At the end of its outward stroke an air cylinder's piston must land softly on the front cover; this part lies between them. Datum: the piston's front face, forward positive.
- Piston: 24.6 mm across, in a 25 mm bore, with a hub tapering from 12.6 mm to 10 mm at 3 mm.
- Rod through the middle: hexagon, 10 mm across flats.
- Cover face: stands at 3.5 mm when the stroke ends. It has a 17.6 mm mouth leading into a 17 mm recess, 4.5 mm deep.
- A retaining ring, 16 mm across and 1 mm thick, sits on the rod from 5.5 mm on.
- Energy: 0.375 J a blow, with 491 N of air and 118 N of weight behind it.
- The return stroke must start at 0.5 bar against about 14 N of drag.
- Need: 20,000 a year.

The stroke fixes the disc at 3.5 mm thick. I make it 24 mm across, in injection-moulded TPU, which is tough enough for repeated blows.

The retaining ring has 1.5 mm before it meets the recess floor. Over that travel the bumper must average 0.375 J / 1.5 mm + 491 + 118 = 859 N, on about 157 mm² of contact, so 5.5 MPa. Whether it stays within 1.5 mm is to be tested.

A seated disc would shut off the recess. Air would then act on only 157 mm², giving 8 N at 0.5 bar, less than the drag. Six vents, 2.5 mm wide and 0.8 mm deep, let it spread to the whole piston.

A tapered pocket fits over the piston's hub. Since that leaves little rubber in the middle, a boss of 14.8 mm runs 2 mm further into the recess, up to the ring. The hexagonal hole narrows from 10.2 to 10 mm, so it settles on the rod.

The part in build123d (millimetres):

```python
"""Front bumper."""

import math
from build123d import *

EDGE = 0.3  # broken edges and small lead-ins
HUB_LENGTH, HUB_ROOT_D, HUB_TIP_D = 3, 12.6, 10  # a hub on each face is swaged into the rod
BUMPER_D, BUMPER_T = 24, 3.5
BUMPER_HUB_D, BUMPER_HUB = 15, 2
BUMPER_DRAFT = 1
BUMPER_PLAY = 0.1  # round the rod and the hubs
VENTS, VENT_WIDTH, VENT_DEPTH = 6, 2.5, 0.8  # let the air under a seated bumper
ROD_FLATS = 10  # ground; polishing rounds the corners a little, which are drawn sharp


def tan(degrees):
    return math.tan(math.radians(degrees))


def half_section(points):
    """A section to revolve about Z, from (diameter, z) points."""
    with BuildSketch(Plane.XZ) as section:
        with BuildLine():
            Polyline([(d / 2, z) for d, z in points], close=True)
        make_face()
    return section.sketch


def hexagon(flats, z, corner=0):
    """A hexagon across Z, with a corner toward +X."""
    with BuildSketch(Plane.XY.offset(z)) as outline:
        RegularPolygon(flats / 2, 6, major_radius=False)
        if corner:
            fillet(outline.vertices(), corner)
    return outline.sketch


def bumper_disc(hub_standout):
    """It lies on the piston at z = 0, over a hub that stands out so far, and strikes with its vented face."""
    root_d = HUB_TIP_D + (HUB_ROOT_D - HUB_TIP_D) * hub_standout / HUB_LENGTH
    with BuildPart() as disc:
        revolve(half_section([
            (root_d + 2 * BUMPER_PLAY, 0), (BUMPER_D, 0), (BUMPER_D - 2 * BUMPER_T * tan(BUMPER_DRAFT), BUMPER_T), (0, BUMPER_T),
            (0, hub_standout + BUMPER_PLAY), (HUB_TIP_D + BUMPER_PLAY, hub_standout + BUMPER_PLAY),
        ]), Axis.Z)
        with BuildSketch(Plane.XY.offset(BUMPER_T - VENT_DEPTH)):
            with PolarLocations(BUMPER_HUB_D / 2, VENTS):
                Rectangle(BUMPER_D / 2, VENT_WIDTH, align=(Align.MIN, Align.CENTER))
        extrude(amount=VENT_DEPTH, mode=Mode.SUBTRACT)
    return disc.part


top = BUMPER_T + BUMPER_HUB
with BuildPart() as bumper:
    add(bumper_disc(HUB_LENGTH))
    with Locations((0, 0, BUMPER_T)):
        Cone(BUMPER_HUB_D / 2 - BUMPER_PLAY, BUMPER_HUB_D / 2 - EDGE, BUMPER_HUB, align=(Align.CENTER, Align.CENTER, Align.MIN))
    loft([hexagon(ROD_FLATS + 2 * BUMPER_PLAY, 0), hexagon(ROD_FLATS, top)], ruled=True, mode=Mode.SUBTRACT)

result = bumper.part
```
